An upright gear case is needed for a floor robot's side brush. It carries the brush shaft and two intermediate gears.

Datum: brush axis and the top of the robot's floor plate; +x leads to the motor.
- Plate 3 mm thick, with a 13.2 mm hole on the axis. The brush starts at −3 mm.
- Posts, tops at 17 mm, for 2.9 mm screws at (−20.5, −9.5), (60, 14.5) and (1, 22.5).
- A flat cover with the motor closes the case at 19 mm. It also holds the upper ends of both pins and of the brush shaft.
- Motor pinion at x 47.95, lower end at 14.2 mm; it must not creep off its shaft.
- Gears of 11.3 mm radius, each with a pinion of 4.8 mm radius below, on 2 mm pins: x 33.25, underside at 9.4 mm; x 18.55, underside at 4.8 mm.
- Output gear on the axis: radius 15.2 mm, underside at 5 mm, with a 9 mm journal below, which narrows evenly to 8.87 mm at −2 mm.
- Jam torque 0.2 N m at the brush. Hair, grit, damp.
- 50,000 a year.

At a jam the output gear's teeth push with 0.2 / 0.0147 = 14 N, and the shafts must stay in mesh. The case is therefore moulded in 30% glass-filled nylon with 2 mm walls, as a cup whose only way in from below is the journal's bore.

Its outline is a band round two circles, 18.1 mm radius at the output gear and 14.4 mm at the motor. Three ears, 2 mm thick, rest on the posts.

The brush journal runs in the case itself. A 13 mm tube reaches 2 mm into the plate's hole and gives 6.8 mm of bearing length. The bore narrows from 9.25 to 9.1 mm, because the core needs draft.

Two bosses grip the pins in 1.98 mm holes and end 0.2 mm below the gears. The taller one is cored from outside to avoid a thick lump. A 3.4 mm post ends 0.5 mm under the pinion and keeps it on the shaft.

The model, in build123d:

```python
"""Brush case. Here z counts from the ground, so the top of the floor plate lies at z = 19; x and y are the brief's."""

from math import acos, atan2, copysign, cos, hypot, radians, sin, tan
from build123d import *

WALL = 2
DRAFT, BORE_DRAFT = 0.7, 0.55
BLEND = WALL / 2
PLAY = 0.25                                    # on the diameter of moulded running fits
HARD_GRIP = 0.02
LEAD_IN = 0.3
BIG = 2.9
SMALL = 2.2
CLEAR = {BIG: 3.2, SMALL: 2.5}
FLOOR_Z = 19
MODULE = 0.7
PINION = 11
CLUSTER = 31
BRUSH_TEETH = 42
FACE, LEVEL, END_PLAY = 4, 4.6, 0.2            # face width, and the step from one mesh to the next
LAST_FACE = 6.5                                # face width of a longer gear, which this case does not hold
CLUSTER_H, LONG_CLUSTER_H = (LEVEL + face + END_PLAY for face in (FACE, LAST_FACE))
MESH = MODULE * (PINION + CLUSTER) / 2
FIRST_Z = 2.6                                  # from the motor's face to its pinion, and 0.2 more
KEEPER_Z, KEEPER_D = FIRST_Z + FACE + 0.7, 3.4  # a post before each pinion keeps it on the shaft's flat
PIN_D, PIN_SEAT, PIN_FLOOR, CASE_R = 2, 3, 0.8, 14.4
BRUSH_EARS = [(-20.5, -9.5), (60, 14.5), (1, 22.5)]
SPIGOT_Z, LAST_Z, CASE_Z = 17, 24, 38          # spigot, last gear and rim of the upright gear cases


def lean(height, draft=DRAFT):
    """What a drafted wall moves over this height."""
    return abs(height) * tan(radians(draft))


def disc(d, *at):
    with BuildSketch() as s:
        with Locations(*at or [(0, 0)]):
            Circle(d / 2)
    return s.sketch


def poly(*corners):
    """A polygon; a corner (u, v, r) is rounded."""
    points = [c[:2] for c in corners]
    area = sum(a[0] * b[1] - a[1] * b[0] for a, b in zip(points, points[1:] + points[:1]))
    with BuildSketch() as s:
        Polygon(*(points if area > 0 else points[::-1]), align=None)
        for u, v, r in (c for c in corners if len(c) == 3):
            fillet(s.vertices().sort_by_distance((u, v, 0))[0], r)
    return s.sketch


def band(*circles):
    """The outline of a taut band round circles (u, v, r), given anticlockwise."""
    runs = []
    for (u0, v0, r0), (u1, v1, r1) in zip(circles, circles[1:] + circles[:1]):
        out = atan2(v1 - v0, u1 - u0) - acos((r0 - r1) / hypot(u1 - u0, v1 - v0))
        runs.append(((u0 + r0 * cos(out), v0 + r0 * sin(out)), (u1 + r1 * cos(out), v1 + r1 * sin(out))))
    with BuildSketch() as s:
        with BuildLine():
            for run, following in zip(runs, runs[1:] + runs[:1]):
                TangentArc(run[1], following[0], tangent=Line(*run) % 1)
        make_face()
    return s.sketch


def union(sketches):
    return Sketch() + list(sketches)


def grown(sketch, by):
    """The outline moved outward, or inward if negative."""
    return Sketch([Face(f.outer_wire().offset_2d(by, Kind.INTERSECTION)) for f in sketch.faces()])


def prism(sketch, start, end, taper=DRAFT, along="Z"):
    """The sketch, (x, y) along Z, (y, z) along X or (x, z) along Y, extruded from start to end. It narrows toward the end."""
    plane, sign = {"Z": (Plane.XY, 1), "X": (Plane.YZ, 1), "Y": (Plane.XZ, -1)}[along]
    base, way = plane.offset(sign * start), plane.z_dir * sign * (end - start)
    solids = [Solid.extrude(base * face, way) for face in sketch.faces()]
    if taper:
        neutral = Plane(base.origin, z_dir=way)
        solids = [s.draft([f for f in s.faces() if abs(f.normal_at().dot(plane.z_dir)) < 0.5], neutral, taper) for s in solids]
    return solids


def pad(sketch, start, end, taper=DRAFT, along="Z"):
    add(prism(sketch, start, end, taper, along))


def pocket(sketch, start, end, taper=DRAFT, along="Z"):
    add(prism(sketch, start, end, taper, along), mode=Mode.SUBTRACT)


def holes(d, places, start, end, along="Z"):
    pocket(disc(d, *places), start, end, 0, along)


def turned(*profile, at=((0, 0),), mode=Mode.ADD):
    """A profile of (radius, z) corners, revolved about an upright axis at each place."""
    solid = Solid.revolve((Plane.XZ * poly(*profile)).face(), 360, Axis.Z)
    add([Pos(*p) * solid for p in at], mode=mode)


def crowned(sketch, start, end, r):
    """A drafted prism along z, with the edges of its far end rounded."""
    return [s.fillet(r, s.faces().sort_by(Axis.Z)[-1 if end > start else 0].edges()) if r else s for s in prism(sketch, start, end)]


def cup(sketch, rim, crown, wall=WALL, outside=0, inside=0):
    """A drafted shell that is open at rim and shut at crown, where its corners have these radii."""
    add(crowned(sketch, rim, crown, outside))
    add(crowned(grown(sketch, -wall), rim, crown - copysign(wall, crown - rim), inside), mode=Mode.SUBTRACT)


def lead_in(d, mouth, way, at=(0, 0)):
    """A chamfer at the mouth of a bore that runs up (1) or down (-1) from there."""
    turned((0, mouth), (d / 2 + LEAD_IN, mouth), (d / 2 - 0.5, mouth + way * (0.5 + LEAD_IN)), (0, mouth + way * (0.5 + LEAD_IN)), at=[at], mode=Mode.SUBTRACT)


def pin_seat(at, top, outside, deep=PIN_SEAT):
    """(u, v, top, foot) of the seat of a gear's pin."""
    return *at, top, max(top - deep, outside + PIN_FLOOR)


def pin_seats(seats, outside, inside):
    """Bosses with blind seats for the gears' pins; the tall ones are cored from outside."""
    for u, v, top, foot in seats:
        pad(disc(5 + 2 * lean(top - inside), (u, v)), inside, top)
        holes(PIN_D - HARD_GRIP, [(u, v)], foot, top)
        lead_in(PIN_D, top, -1, (u, v))
        if foot > outside + WALL:
            pocket(disc(2.6, (u, v)), outside, foot - PIN_FLOOR)


def upright_shafts(count):
    last = MODULE * (PINION + count) / 2
    return [(last + 2 * MESH, 0), (last + MESH, 0), (last, 0), (0, 0)]


def upright_plan(count, less=0):
    return band((0, 0, MODULE * count / 2 + 3.4 - less), (*upright_shafts(count)[0], CASE_R - less))


def upright_ears(count, ears):
    motor = upright_shafts(count)[0][0]
    return union(band((u, v, 3.4), (u + 0.4 * (min(max(u, 0), motor) - u), 0.6 * v, 4)) for u, v in ears)


UPRIGHT_TOPS = [LAST_Z + FACE + 2 * LEVEL, LAST_Z + FACE + LEVEL]    # of the two cluster gears, which hang pinion down
MOTOR_Z = CASE_Z + WALL


def upright_seats(count):
    return [pin_seat(at, z - CLUSTER_H - END_PLAY, FLOOR_Z) for at, z in zip(upright_shafts(count)[1:3], UPRIGHT_TOPS)]


def upright_case(count, ears):
    pad(upright_ears(count, ears), CASE_Z, CASE_Z - WALL, 0)
    cup(upright_plan(count), CASE_Z, FLOOR_Z, WALL, BLEND + WALL, BLEND)
    holes(CLEAR[BIG], ears, CASE_Z - WALL, CASE_Z)
    pin_seats(upright_seats(count), FLOOR_Z, FLOOR_Z + WALL)
    pad(disc(KEEPER_D, upright_shafts(count)[0]), FLOOR_Z + WALL, MOTOR_Z - KEEPER_Z)


BRUSH_SHAFT = 9

with BuildPart() as p:
    upright_case(BRUSH_TEETH, BRUSH_EARS)
    pad(disc(BRUSH_SHAFT + 4), FLOOR_Z + WALL, LAST_Z - END_PLAY, 0)
    pad(disc(BRUSH_SHAFT + 4), FLOOR_Z, SPIGOT_Z, 0)
    pocket(disc(BRUSH_SHAFT + PLAY), LAST_Z - END_PLAY, SPIGOT_Z, BORE_DRAFT)

result = p.part
```
